This part closes a quadcopter's left front arm from below and is also the landing leg. Datum: the arm's hinge axis, x outward, z up.

The arm is a channel open at z 1: 10.5 mm wide outside, ending in a 17 mm round pod (15 mm inside) at x 70. Inboard of a line from (10.9, −5.25) to (19, 5.25) it enters the body; there its channel is 6.5 mm wide and nothing may hang below z 0.7. Its 1.1 mm screw pilots are at (32.5, 0), face z 2.6, and (70, ±9.3), face z 1.

A motor, 8 × 16 mm, lies along x at z 5.1, front face x 61.4; press it up into the arm and let air reach it. A 4 × 2 mm bush sits at x 70, underside z 1.2; the gear above comes down to z 2.05 outside radius 3.5.

The foot ends at z −28.2, under the pod. Allow 10 N sideways there. Dry use; 200,000 a year.

One ABS moulding does it all: a 1.2 mm plate, a leg below and seats above. ABS is tough enough for landings.

The leg tapers from about 8 × 5 mm to 6.4 × 2.4 mm, with a raised panel on its front. It is cored from behind, which keeps its sides near 1.7 mm and avoids sink marks. At the root, 10 N × 27 mm on a section modulus of about 29 mm³ gives some 9 MPa. A 0.7 mm disc inside the pod centres the cover and thickens the plate to 1.9 mm where the leg pulls on it.

Two saddles press the motor up, bored 0.08 mm under its size so that they give a little. Two windows, 5.2 × 7.6 mm, open the plate under the can; the inboard one reaches 2.2 mm past its end. The bush is pressed into a boss with eight flats. A tongue 6.3 mm wide closes the channel inside the body. The screw in the beam has a sunk well; the two at the pod are countersunk.

CAD program (build123d, mm):

```python
"""Front left cover."""

import math
from build123d import *

WALL = 1.2  # the plate and its tongue
THIN = 1.0  # the arm's wall, and the height of its open face
DRAFT = 1.0
SHUT_DRAFT = 3.0  # not used in this part, whose windows have straight sides
LEAN, SHUT_LEAN = (math.tan(math.radians(angle)) for angle in (DRAFT, SHUT_DRAFT))
SCREW_D = 1.4
CLEAR_D = 1.6
WELL_D = 3.1
CUP_D = 5.2
SUNK_D = 2.4
SUNK_H = 0.5
FRONT_L = 70
ARM_W = 10.5
NECK_WALL = 2
STEP = (10.9, 19)
ROOT_D = 11
POD_D = 17
LUG_AT = 9.3
LUG_D = 3.3
STEP_RAMP = 1.2
ARM_SCREW_R, COVER_Z, ARM_WELL_Z, ARM_JOINT_Z = 37.5, THIN - WALL, 1.4, 2.6  # R: measured back from the rotor's axis
WINDOWS_R, WINDOW_L, WINDOW_W = (13.3, 24.2), 5.2, 7.6
LEG_AT, LEG_TURN, LEG_L, LEG_BLEND = (1.8, -2), 43, 28.2, 0.6  # from the rotor's axis
LEG_TOP, LEG_TIP = (-4, 4.2, -1.8, 3.3), (-2.8, 3.6, -1, 1.4)
PANEL_TOP, PANEL_TIP, PANEL_SHORT = [(-3.8, -1.6), (-3.4, -3.3), (3.6, -3.3), (4, -1.6)], [(-2.4, -0.8), (-1.7, -2.5), (2.7, -2.5), (3.2, -0.8)], 1.2  # raised on the leg's front
LEG_GROOVE, LEG_FLOOR = [(-2.4, 0.6), (2.4, 0.6), (1.9, LEG_L - 2.6), (-1, LEG_L - 2.6)], -1.2  # cores the leg from behind
MOTOR_D = 8
MOTOR_L = 16
MOTOR_R = 8.6
MOTOR_Z = 5.1
COVER_SADDLES_R, CRUSH = (9.7, sum(WINDOWS_R) / 2), 0.08  # saddles and flats that give way to the motor and the bush stand in by CRUSH, across
BUSH_D = 4
BUSH_L = 2
BUSH_Z = (1.2, 9.1)


def box(x0, x1, y0, y1):
    (x0, x1), (y0, y1) = sorted((x0, x1)), sorted((y0, y1))
    return [(x0, y0), (x1, y0), (x1, y1), (x0, y1)]


def polar(radius, angle):
    return radius * math.cos(math.radians(angle)), radius * math.sin(math.radians(angle))


def turned(points, angle, to=(0, 0)):
    c, s = polar(1, angle)
    return [(to[0] + x * c - y * s, to[1] + x * s + y * c) for x, y in points]


def inset(points, by):
    """An outline with its sides moved inward."""
    corners = [Vector(*p) for p in points]
    hand = math.copysign(1, sum(a.cross(b).Z for a, b in zip(corners, corners[1:] + corners[:1])))
    moved = []
    for before, here, after in zip(corners[-1:] + corners[:-1], corners, corners[1:] + corners[:1]):
        a, b = (Vector(-way.Y, way.X).normalized() for way in (here - before, after - here))
        moved.append(tuple(here + (a + b) * (hand * by / (1 + a.dot(b))))[:2])
    return moved


def outline(points, blend=0, plane=Plane.XY):
    """A face through points on plane; each corner is blended over that length (one for all, or a list)."""
    corners = [plane.from_local_coords(p) for p in points]
    blends = blend if isinstance(blend, list) else [blend] * len(points)
    ends = []
    for before, here, after, size in zip(corners[-1:] + corners[:-1], corners, corners[1:] + corners[:1], blends):
        start, end = (here + (p - here) * min(size / (p - here).length, 0.46) for p in (before, after))
        ends.append((start, here, end, size))
    edges = []
    for (start, here, end, size), following in zip(ends, ends[1:] + ends[:1]):
        if size:
            edges.append(Edge.make_bezier(start, here, end))
        edges.append(Edge.make_line(end, following[0]))
    return Face(Wire(edges))


def level(z):
    return Plane.XY.offset(z)


def skinned(faces, ruled=True):
    return Solid.make_loft([face.outer_wire() for face in faces], ruled)


def slab(points, z0, z1, blend=0, plane=Plane.XY):
    """A straight prism from z0 to z1."""
    return Solid.extrude(outline(points, blend, plane.offset(z0)), plane.z_dir * (z1 - z0))


def block(points, z0, z1, blend=0, tip=False, plane=Plane.XY, lean=LEAN):
    """A drafted prism that narrows from z0 to z1. points: its outline at z0, or with tip at z1."""
    taper = abs(z1 - z0) * lean
    return skinned([outline(inset(points, by - taper * tip), blend, plane.offset(z)) for z, by in ((z0, 0), (z1, taper))])


def rod(x, y, z0, z1, d, d1=None, plane=Plane.XY):
    """A cylinder from z0 to z1, or a cone that ends at diameter d1."""
    place = Plane(plane.from_local_coords((x, y, z0)), z_dir=plane.z_dir * (z1 - z0))
    return Solid.make_cone(d / 2, d1 / 2, abs(z1 - z0), place) if d1 else Solid.make_cylinder(d / 2, abs(z1 - z0), place)


def peg(x, y, z0, z1, d, tip=False, plane=Plane.XY):
    """A drafted round post or core pin that narrows from z0 to z1. d: at z0, or with tip at z1."""
    taper = 2 * abs(z1 - z0) * LEAN
    return rod(x, y, z0, z1, d + taper * tip, d + taper * (tip - 1), plane)


def press_seat(x, mouth, floor, d):
    """Eight flats grip a round part of that diameter, and what they give goes into the corners."""
    corner, lead = (d - CRUSH) / 2 / math.cos(math.pi / 8), math.copysign(0.2, floor - mouth)
    return [slab(turned([polar(corner, 45 * k) for k in range(8)], 22.5, (x, 0)), mouth, floor), rod(x, 0, mouth, mouth + lead, d + 0.4, d - 0.2)]


def pair(*shapes, about=Plane.YZ):
    """Features of one side, with those of the other."""
    return [*shapes, *(shape.mirror(about) for shape in shapes)]


def cut(*shapes):
    add(list(shapes), mode=Mode.SUBTRACT)


def step_at(y):
    """Where the step to the neck crosses an arm that folds toward +y."""
    return STEP[0] + (STEP[1] - STEP[0]) * (y / ARM_W + 0.5)


def beyond_step(length, half=12):
    """The cover's share of the arm; the step's sharp corner is blunted."""
    blunt = 1.3 - ARM_W / 2
    return [(step_at(blunt), blunt), (step_at(blunt), -half), (length + 15, -half), (length + 15, half), (step_at(half), half)]


def arm_plan(length, by, z, start=0.0):
    """The beam and the round pod, drawn in by so much, at height z."""
    with BuildSketch(level(z)) as plan:
        with Locations(((start + length) / 2, 0)):
            Rectangle(length - start, ARM_W - 2 * by)
        with Locations((length, 0)):
            Circle(POD_D / 2 - by)
        fillet(plan.vertices().filter_by_position(Axis.X, length - POD_D / 2, length - 1), 3 + by)
    return plan.sketch


def leg_groove(length, reach=6):
    behind = Plane((length + LEG_AT[0], LEG_AT[1], 0), x_dir=(*polar(1, LEG_TURN), 0), z_dir=(*polar(1, LEG_TURN + 90), 0))
    return block(LEG_GROOVE, reach, LEG_FLOOR, 0.6, tip=True, plane=behind)


length = FRONT_L
leg = True
hand = 1

inner, tongue = ARM_W / 2 - NECK_WALL - 0.1, ROOT_D / 2 + 1.2
with BuildPart() as part:
    extrude(arm_plan(length, 0, COVER_Z), WALL)
    add(skinned([outline(turned(beyond_step(length), 0, (shift, 0)), 0, level(z)) for shift, z in ((STEP_RAMP, COVER_Z), (0, THIN))]), mode=Mode.INTERSECT)
    add(pair(rod(length, LUG_AT, COVER_Z, THIN, LUG_D + 0.1), about=Plane.XZ))
    add(slab([(tongue, -inner), (step_at(-inner) + 3, -inner), (step_at(inner) + 3, inner), (tongue, inner)], THIN, THIN + WALL))  # closes the neck
    with BuildSketch(level(THIN)):  # centres the cover in the pod; left full, it backs the leg
        with Locations((length, 0)):
            Circle(POD_D / 2 - THIN - 0.08)
            if not leg:
                Circle(POD_D / 2 - THIN - WALL - 0.08, mode=Mode.SUBTRACT)
    extrude(amount=0.7)
    add([peg(length, 0, THIN, BUSH_Z[0] + BUSH_L - 0.1, BUSH_D + 2.2, tip=True), peg(length - ARM_SCREW_R, 0, THIN, ARM_JOINT_Z, CUP_D, tip=True),
         *(slab(box(length - r - 0.6, length - r + 0.6, -3, 3), THIN, 2.2) for r in COVER_SADDLES_R)])
    cut(rod(0, MOTOR_Z, length - MOTOR_R - MOTOR_L, length - MOTOR_R, MOTOR_D - CRUSH, plane=Plane.YZ))
    if leg:
        for top, tip, depth, blend in ((box(*LEG_TOP), box(*LEG_TIP), LEG_L, 0.7), (PANEL_TOP, PANEL_TIP, LEG_L - PANEL_SHORT, 0.5)):
            rows = ((inset(top, -LEG_BLEND), 0), (inset(top, -LEG_BLEND / 4), -LEG_BLEND), (top, -3 * LEG_BLEND), (tip, -depth))
            add(skinned([outline(turned(plan, LEG_TURN, (length + LEG_AT[0], LEG_AT[1])), blend, level(z)) for plan, z in rows]))
        cut(leg_groove(length))
    else:
        cut(rod(length, 0, COVER_Z, COVER_Z + 0.25, 6, 5))
    cut(*press_seat(length, BUSH_Z[0] + BUSH_L - 0.1, BUSH_Z[0], BUSH_D), rod(length - ARM_SCREW_R, 0, COVER_Z, ARM_WELL_Z, WELL_D), rod(length - ARM_SCREW_R, 0, 0, ARM_JOINT_Z, CLEAR_D),
        *pair(rod(length, LUG_AT, COVER_Z, COVER_Z + SUNK_H, SUNK_D, SCREW_D), rod(length, LUG_AT, 0, THIN, CLEAR_D), about=Plane.XZ))
    with BuildSketch(level(COVER_Z)):
        with Locations(*((length - r, 0) for r in WINDOWS_R)):
            RectangleRounded(WINDOW_L, WINDOW_W, 0.3)
    extrude(amount=WALL, mode=Mode.SUBTRACT)
    if hand < 0:
        mirror(about=Plane.XZ, mode=Mode.REPLACE)

result = part.part
```
